Under a police drone, cameras and other loads of up to 3 kg slide in from the front on a common shoe. This part receives the shoe. 120 a year.

Datum: centre of the bolt square, at the top face, with front as −y.
- Fixed from below by four M4 button-head screws on an 80 mm square. A flat plate covers the top. A spring plunger in the shoe snaps into that plate at x = 0, y = −37, and keeps the shoe from sliding out.
- Shoe: 74 mm long, with its rear face at y = 30 when home. At the top is a tongue 65.6 wide and 4.4 thick, 2 mm off centre toward +x. Below it is a neck 53.8 wide. Seen from above, the corners of both have a 5 mm radius. The flange of the shoe's plug, as large as the socket's, stands 2.5 out from the rear face.
- The shoe must not go in back to front, and must find its way in by feel.
- Electrical socket: flange 28 × 9 × 2.5, its front at y = 32.5, 6 below the top. It has an 8 mm barrel 4 long behind the flange, and M3 screws at x = −8 and 10. Its lead leaves upward at y = 41.
- The body's opening is 94 mm square. The load's own plate passes 16 below the top.

The shoe hangs by its tongue, so the part is a U of metal with a ledge along each side, open to the front. I mill it from 12 mm 6061 plate. The stepped way, cross-drilled socket seat and threads rule out a flat or bent part.

The upper step is 66 mm wide and 4.5 mm deep, and the slot below it is 54 mm wide, so the shoe has 0.1 to 0.2 mm of play each side. The step is 2 mm off centre like the tongue. A reversed shoe would overlap the wall by almost 4 mm and can't enter. The ledges are 4 and 8 mm wide and 7.5 mm thick, ample for 30 N. A 1.2 mm chamfer at the mouth helps the shoe in.

Inside corners have a 4.5 mm radius for the cutter. Behind the slot, a pocket seats the socket's flange at y = 35, and a 6 mm hole takes the lead up.

The outline is 92 mm square at the bolts and narrows to 78 mm between them. Counterbores sink the screw heads.

The part in build123d (millimetres):

```python
"""Payload rail. Payload mount: 4 M4 on an 80 square. Open to the front; a plate roofs it. The shoe goes in one way round only."""

from build123d import *

CLEAR = {2.2: 2.5, 2.5: 2.9, 2.9: 3.2, 3: 3.4, 4: 4.5}
THREAD_PITCH = {2.5: 0.45, 3: 0.5, 4: 0.7, 5: 0.8, 6: 1, 8: 1}  # M8 is fine
GLUE = 0.2
RAIL_HOLES, RAIL_H, RAIL_NECK, RAIL_SIDE, RAIL_END, RAIL_EAR = 80, 12, 27, 39, 30, 6
RAIL_REBATE, RAIL_KEY, RAIL_MOUTH = (33, 4.5), 2, 1.2  # the rebate lies off centre by the key; the mouth's chamfer
RAIL_CORNER = 4.5
RAIL_COUNTERBORE = (8, 2.5)
RAIL_RECESS = 20
RAIL_RISER = (41, 6, 9)
RAIL_PLUG_Z, PLUG_D, PLUG_FLANGE, PLUG_SCREWS, PLUG_TAP = -6, 8, (28, 9, 2.5), (-8, 10), 6.5
Y = Vector(0, 1, 0)
Z = Vector(0, 0, 1)
CUT = Mode.SUBTRACT
UP = (Align.CENTER, Align.CENTER, Align.MIN)


def seat(at, way=Z):
    """A place whose z points that way."""
    return Plane(Vector(at), z_dir=Vector(way)).location


def boss(at, way, d, length, mode=Mode.ADD):
    with Locations(seat(at, way)):
        Cylinder(d / 2, length, align=UP, mode=mode)


def bore(at, way, d, depth):
    boss(at, way, d, depth, CUT)


def tapped(at, way, d, depth):
    """A blind thread, with two pitches of core hole under it."""
    bore(at, way, d, depth)
    bore(at, way, d - THREAD_PITCH[d], depth + 2 * THREAD_PITCH[d])


def both(v):
    return -v, v


def grid(w, h):
    return [(x, y) for x in both(w / 2) for y in both(h / 2)]


def both_sides(half):
    """A whole outline from its right half."""
    return half + [(-x, y) for x, y in reversed(half)]


def all_round(quarter):
    """A whole plan from its front right quarter."""
    return both_sides(quarter + [(x, -y) for x, y in reversed(quarter)])


def outline(points, radius=0):
    """A face from corner points, with one radius or one for each corner."""
    with BuildSketch() as sketch:
        with BuildLine():
            if radius:
                FilletPolyline(points, radius=radius, close=True)
            else:
                Polyline(points, close=True)
        make_face()
    face = sketch.sketch.face()
    return face if face.normal_at().Z > 0 else -face


RAIL_WAYS = {"rebate": (RAIL_KEY, RAIL_REBATE[0], RAIL_END, RAIL_REBATE[1]), "neck": (0, RAIL_NECK, RAIL_END, RAIL_H), "recess": (0, RAIL_RECESS, RAIL_END + 2 * PLUG_FLANGE[2], RAIL_H)}
SOCKET_Y, SOCKET_HOLE = RAIL_WAYS["recess"][2], 6


def rail_plan():
    edge, inner = RAIL_HOLES / 2 + RAIL_EAR, RAIL_HOLES / 2 - RAIL_EAR
    return outline(all_round([(edge, -edge), (edge, -inner), (RAIL_SIDE, -inner + 9)]), [4, 5, 6, 6, 5, 4] * 2)


with BuildPart() as rail:
    with BuildSketch():
        add(rail_plan())
    extrude(amount=-RAIL_H)
    for x, half, end, depth in RAIL_WAYS.values():
        with BuildSketch():
            add(outline([(x - half, -RAIL_HOLES), (x + half, -RAIL_HOLES), (x + half, end), (x - half, end)], RAIL_CORNER))
        extrude(amount=-depth, mode=CUT)
    chamfer([edge for edge in rail.edges().group_by(Axis.Y)[0] if abs(edge.center().X) < RAIL_SIDE and -RAIL_H + 1 < edge.center().Z < -1], RAIL_MOUTH)
    for x, y in grid(RAIL_HOLES, RAIL_HOLES):
        bore((x, y, 0), -Z, CLEAR[4], RAIL_H)
        bore((x, y, -RAIL_H), Z, *RAIL_COUNTERBORE)
    with Locations(seat((0, SOCKET_Y, RAIL_PLUG_Z), Y)):  # with the drill's point
        Cylinder((PLUG_D + GLUE) / 2, SOCKET_HOLE, align=UP, mode=CUT)
        with Locations((0, 0, SOCKET_HOLE)):
            Cone((PLUG_D + GLUE) / 2, 0, 0.3 * (PLUG_D + GLUE), align=UP, mode=CUT)
    bore((0, RAIL_RISER[0], 0), -Z, *RAIL_RISER[1:])
    for x in PLUG_SCREWS:
        tapped((x, SOCKET_Y, RAIL_PLUG_Z), Y, 3, PLUG_TAP)

result = rail.part
```
